This gear links the last two stages of a toy dog's leg drive. It turns freely on a fixed 2 mm steel pin. Heights are measured along the pin from the end of the gear below it.

- Driven by: an acetal pinion of 10 teeth, module 0.5, shift +0.3, axis 12.5 mm away, teeth from -0.25 to 3.05 mm.
- Drives: an acetal gear of 36 teeth, module 0.7, shift -0.3, axis 15.75 mm away, teeth from 3.55 to 7.85 mm. When the leg's clutch slips, this gear moves 0.5 mm down.
- Case floor: at 8.25 mm.

Both stages reduce 4 : 1, with 20 degree teeth. The clutch slips at 0.4 N m on the driven gear, and that is the worst load. Speed is up to about 200 rpm, in grease. Yearly need: 400,000.

The ratios fix a wheel of 40 teeth and a pinion of nine, moulded as one piece so that no joint carries the torque. Both mates are acetal, so I take PA6: unlike plastics wear each other less.

The pinion is the hard-worked end. It carries 0.4 N m / 12.6 mm = 32 N. On 4.3 mm of shared face, with module 0.7 and a form factor of 0.3, that is 35 MPa at the root. A shift of +0.3 and fully rounded roots help it. The bore is 2.15 mm, which leaves 1.4 mm of wall under the teeth.

The wheel lies from 0.1 to 2.75 mm. That leaves 0.8 mm to the driven gear, enough for its 0.5 mm of clutch travel. The pinion ends at 8.05 mm, so the gear has 0.3 mm of end play in all. A lead-in at the pinion's end helps it onto the pin.

CAD program (CadQuery, mm):

```python
"""Third gear. Its pin runs along z; the end of the gear below, from which heights are measured, lies at z = 20.95."""

import math
import cadquery as cq

PLAY = 0.15
PIN_D = 2
LEAD_IN = 0.3
FINE, COARSE, SHIFT = 0.5, 0.7, 0.3  # modules; profile shift of the pinions
BACKLASH = {FINE: 0.1, COARSE: 0.15}
WHEEL_TEETH = 40
LAST_TEETH = 9
THIRD_GEAR = (21.05, 23.7, 29)


def slope(angle):
    return math.tan(math.radians(angle))


def polar(r, angle):
    return r * math.cos(math.radians(angle)), r * math.sin(math.radians(angle))


def teeth(module, count, shift, z0, z1):
    """A spur gear with 20 degree involute teeth and fully rounded roots, one tooth on +x."""
    pitch = module * count / 2
    base, root, tip = pitch * math.cos(math.radians(20)), pitch - (1.25 - shift) * module, pitch + (1 + shift - 0.1 * (shift > 0)) * module
    involute = lambda r: math.tan(a := math.acos(min(base / r, 1))) - a
    half = lambda r: math.degrees((module * (math.pi / 2 + 2 * shift * slope(20)) - BACKLASH[module] / 2) / (2 * pitch) + involute(pitch) - involute(r))
    low, step = max(base, root + module / 2), 360 / count
    middle = (low + tip) / 2
    outline = cq.Workplane("XY", origin=(0, 0, z0)).moveTo(*polar(low, -half(low)))
    for k in range(count):
        at = lambda r, turn: polar(r, k * step + turn)
        outline = (
            outline.threePointArc(at(middle, -half(middle)), at(tip, -half(tip)))
            .lineTo(*at(tip, half(tip)))
            .threePointArc(at(middle, half(middle)), at(low, half(low)))
            .threePointArc(at(root, step / 2), at(low, step - half(low)))
        )
    return outline.close().extrude(z1 - z0)


levels = THIRD_GEAR
wheel_teeth = WHEEL_TEETH
pinion_module = COARSE
pinion_teeth = LAST_TEETH

z0, z1, z2 = levels
gear = (
    teeth(FINE, wheel_teeth, -SHIFT, z0, z1)
    .union(teeth(pinion_module, pinion_teeth, SHIFT, z1, z2))
    .faces(">Z")
    .workplane(origin=(0, 0, z2))
    .cskHole(PIN_D + PLAY, PIN_D + PLAY + 2 * LEAD_IN, 90)
)

result = gear
```
